The hand lever of a fuse switch: up is on, and 90° forward and down is off. Positions are from its pivot axis.
- Case: bores 5.3 mm across and 1.8 deep, in cheeks 21.4 mm apart and 9.2 mm in radius. The nose's face is 2.8 mm in front; below the pivot a lip stands 3.5 mm in front. These are the two stops. Each cheek has a 1.6 mm hole, 6.2 mm straight in front of the pivot, for a seal wire that must pass through the lever both on and off.
- Two 2 mm wire links hook in from both sides at one point, 5.2 mm behind and 3 mm below the pivot when on.
- Fuse drawer: a 13.4 mm knob, 20 mm above the pivot, reaches 8.7 mm forward. When on, the lever covers it, yet the knob's centre stays visible. The drawer's catch, 10.6 mm wide with its top 29 mm above the pivot, reaches 5 mm forward and is covered too. When the lever is off and the drawer is pulled, its 13 mm wide contact blade passes over the pivot, with its underside 8.25 mm above the axis.
- Two drawer hooks, 6.6 to 10.3 mm either side of centre and 7 mm in radius, must be locked in when on.
- Neighbouring poles: their levers are tied to this one by two pins, through holes of 2.8 and 2.2 mm.
- Finger pull of 50 N, 33 mm up, at either stop.
- Room: 27 mm wide, 34 up, 15 forward. Flame-retardant; 100,000 a year.

One piece has to be handle, crank and lock, so I mould it in PA6-GF30 V0 and hollow it from both sides with cores. The plate has a 1.2 mm front skin and a pocket for the knob, with a 9.7 mm sight hole in front of it.

Below sits a drum of 8.8 mm radius with a 1.5 mm rim. The rim's inside radius of 7.3 mm passes the hooks with 0.3 mm to spare and holds the drawer. Part of the rim is cut away so that the hooks can leave when the lever is off. Between the two hollows a boss is left, and a 2.2 mm hole through it takes both wire links.

The off stop is the hard case. The heel meets the lip about 9 mm below the pivot, so 50 N becomes 50 × 33 / 9 ≈ 180 N. Two 5 mm pivots with 2.8 mm bores have 13.5 mm² each, which gives about 7 MPa in shear.

The part in CadQuery (millimetres):

```python
"""Lever."""

from math import atan2, cos, hypot, radians, sin, sqrt
import cadquery as cq

DRAFT = 0.6
PLAY = 0.2
HEIGHT = 90
INSIDE = 10.7
MID = HEIGHT / 2
NOSE = -63.3
LIP = -64
NOSE_TOP = MID + 22.5
CHEEK_R = 9.2
EDGE_R = 0.3
SEAL_R = 6.2
SEAL_D = 1.6
PIVOT_Y = -60.5
PIVOT_Z = 34
LEVER_HALF, LEVER_FRONT, LEVER_R, LEVER_SKIN, DRUM_R, SIGHT_D = 12.9, -10.5, 2.5, 1.2, 8.8, 9.7
LEVER_BACK, LEVER_TOP, LEVER_HEEL, DRUM_HALF = NOSE - PIVOT_Y, NOSE_TOP - PIVOT_Z - PLAY, PIVOT_Y - LIP, INSIDE - PLAY
LEVER_HOLES = [((LEVER_FRONT + LEVER_R, LEVER_TOP - LEVER_R), 2.8), ((-8.2, 9.6), 2.2)]
PIVOT_R, PIVOT_L, DRUM_WALL, DRUM_FLAT, SPOKE, RIM_END, RIM_FREE, RIM_TAIL = 2.5, 1.8, 1.5, 7.5, 32, 2.7, 13, -4.4
CRANK_R = 6
CRANK_ON = -30
LINK_D = 2
LINK_BEND = 2
LINK_LEG = 5
LINK_X = LINK_LEG + 0.1
CRANK_HALF = LINK_X - LINK_BEND - PLAY
CRANK = (CRANK_R * cos(radians(CRANK_ON)), CRANK_R * sin(radians(CRANK_ON)))
FUSE_Z = 54


def across(x):
    """A workplane across the lever."""
    return cq.Workplane("YZ", origin=(x, 0, 0))


def plate_outline(x):
    """The outline of the plate."""
    heel, belly, brow = (LEVER_FRONT + 0.5, LEVER_HEEL), (LEVER_FRONT, 14), (LEVER_FRONT, LEVER_TOP - LEVER_R)
    crest, nape = (LEVER_FRONT + LEVER_R, LEVER_TOP), (LEVER_BACK, LEVER_TOP - 1.5)
    # the back of the head is an arc that lies level at the crest
    reach, drop = nape[0] - crest[0], crest[1] - nape[1]
    radius, turn = hypot(reach, drop) ** 2 / (2 * drop), atan2(drop, reach)
    middle = (crest[0] + radius * sin(turn), crest[1] - radius * (1 - cos(turn)))
    return (
        across(x)
        .moveTo(*brow)
        .lineTo(*belly)
        .tangentArcPoint(heel, relative=False)
        .lineTo(LEVER_BACK, LEVER_HEEL)
        .lineTo(*nape)
        .threePointArc(middle, crest)
        .tangentArcPoint(brow, relative=False)
        .close()
    )


def lever_body():
    """The plate, the wings that lie over the cheeks, and the drum."""
    plate = plate_outline(0).extrude(DRUM_HALF, both=True)
    wing = (
        plate_outline(0)
        .extrude(LEVER_HALF, both=True)
        .cut(across(0).circle(CHEEK_R + PLAY).extrude(LEVER_HALF + 1, both=True))
    )
    flat_z = sqrt(DRUM_R**2 - DRUM_FLAT**2)
    drum = (
        across(0)
        .moveTo(DRUM_FLAT, flat_z)  # the blade passes over this flat
        .threePointArc((DRUM_R * cos(radians(60)), DRUM_R * sin(radians(60))), (0, DRUM_R))
        .lineTo(LEVER_BACK, DRUM_R)
        .lineTo(LEVER_BACK, sqrt(DRUM_R**2 - LEVER_BACK**2))
        .threePointArc((-DRUM_R, 0), (DRUM_FLAT, -flat_z))
        .close()
        .extrude(DRUM_HALF, both=True)
    )
    pivot = across(0).circle(PIVOT_R).extrude(DRUM_HALF + PIVOT_L, both=True).faces("|X").edges().chamfer(EDGE_R)
    return plate.union(drum).union(wing).union(pivot)


def lever_side_cores():
    """What is hollowed out from the left; the right side is its mirror."""
    # side pocket
    skin, deep = 0.9, 4
    cores = (
        plate_outline(-LEVER_HALF)
        .offset2D(-skin)
        .extrude(deep, taper=DRAFT)
        .cut(across(-LEVER_HALF).circle(CHEEK_R + PLAY + skin).extrude(deep, taper=-DRAFT))
    )
    for place, d in LEVER_HOLES:
        cores = cores.cut(across(-LEVER_HALF).pushPoints([place]).circle(d / 2 + 1).extrude(deep, taper=-DRAFT))

    # hollow drum, open where the links swing
    depth = DRUM_HALF - CRANK_HALF
    hollow = (
        across(-DRUM_HALF)
        .circle(DRUM_R - DRUM_WALL)
        .extrude(depth, taper=DRAFT)
        .union(
            across(-DRUM_HALF)
            .polyline([(0, 0), (RIM_TAIL, -10), (10, -10), (10, 0)])
            .close()
            .extrude(depth, taper=DRAFT)
        )
        .cut(across(-DRUM_HALF).circle(PIVOT_R).extrude(depth, taper=-DRAFT))
    )

    # interlock: the rim's end strikes hooks that aren't home
    interlock = (
        across(-DRUM_HALF)
        .transformed(rotate=(0, 0, RIM_FREE))
        .center(RIM_END + DRUM_R / 2, 0)
        .rect(DRUM_R, 2 * DRUM_R)
        .extrude(depth, taper=DRAFT)
    )
    cores = cores.union(hollow).union(interlock)

    for rise, turn in ((PIVOT_R - DRUM_WALL / 2 - 0.1, 0), (0, SPOKE)):  # two spokes, clear of the hooks
        spoke = (
            across(-CRANK_HALF)
            .center(0, rise)
            .transformed(rotate=(0, 0, turn))
            .center(-DRUM_R / 2, 0)
            .rect(DRUM_R, DRUM_WALL)
            .extrude(-depth, taper=DRAFT)
        )
        cores = cores.cut(spoke)

    # holes for the pins that tie neighbouring poles, and the hollow pivot
    for place, d in LEVER_HOLES + [((0, 0), 2.8)]:
        cores = cores.union(across(-LEVER_HALF).pushPoints([place]).circle(d / 2).extrude(LEVER_HALF, taper=DRAFT))

    # thin web above the crank's boss
    web_r, web_z = DRUM_R - DRUM_WALL - PLAY, PIVOT_R + PLAY
    web_y = sqrt(web_r**2 - web_z**2)
    web = (
        across(-CRANK_HALF)
        .moveTo(web_y, web_z)
        .threePointArc((0, web_r), (-web_y, web_z))
        .close()
        .extrude(CRANK_HALF - DRUM_WALL)
    )

    # the crank's hole; a seal wire passes cheeks and web when on or off
    crank = across(0).pushPoints([CRANK]).circle((LINK_D + PLAY) / 2).extrude(-CRANK_HALF)
    seals = across(0).pushPoints([(-SEAL_R, 0), (0, SEAL_R)]).circle(SEAL_D / 2).extrude(-CRANK_HALF)
    return cores.union(web).union(crank).union(seals)


def lever_pocket():
    """Room for the drawer's knob and catch."""
    sight = FUSE_Z - PIVOT_Z
    ends = []
    for y, width, low, top in ((LEVER_BACK, 15, 10.4, 30.6), (LEVER_FRONT + LEVER_SKIN, 14, sight - 7, sight + 7)):
        ends.append(cq.Workplane("XZ", origin=(0, y, (low + top) / 2)).rect(width, top - low).val())
    return cq.Workplane(obj=cq.Solid.makeLoft(ends, True))


cores = lever_side_cores()
lever = lever_body().cut(cores).cut(cores.mirror("YZ")).cut(lever_pocket())
lever = (
    lever.copyWorkplane(cq.Workplane("XZ", origin=(0, LEVER_FRONT, 0)))
    .pushPoints([(0, FUSE_Z - PIVOT_Z)])
    .cskHole(SIGHT_D, SIGHT_D + 2, 120, depth=LEVER_SKIN + 1)
)

result = lever
```
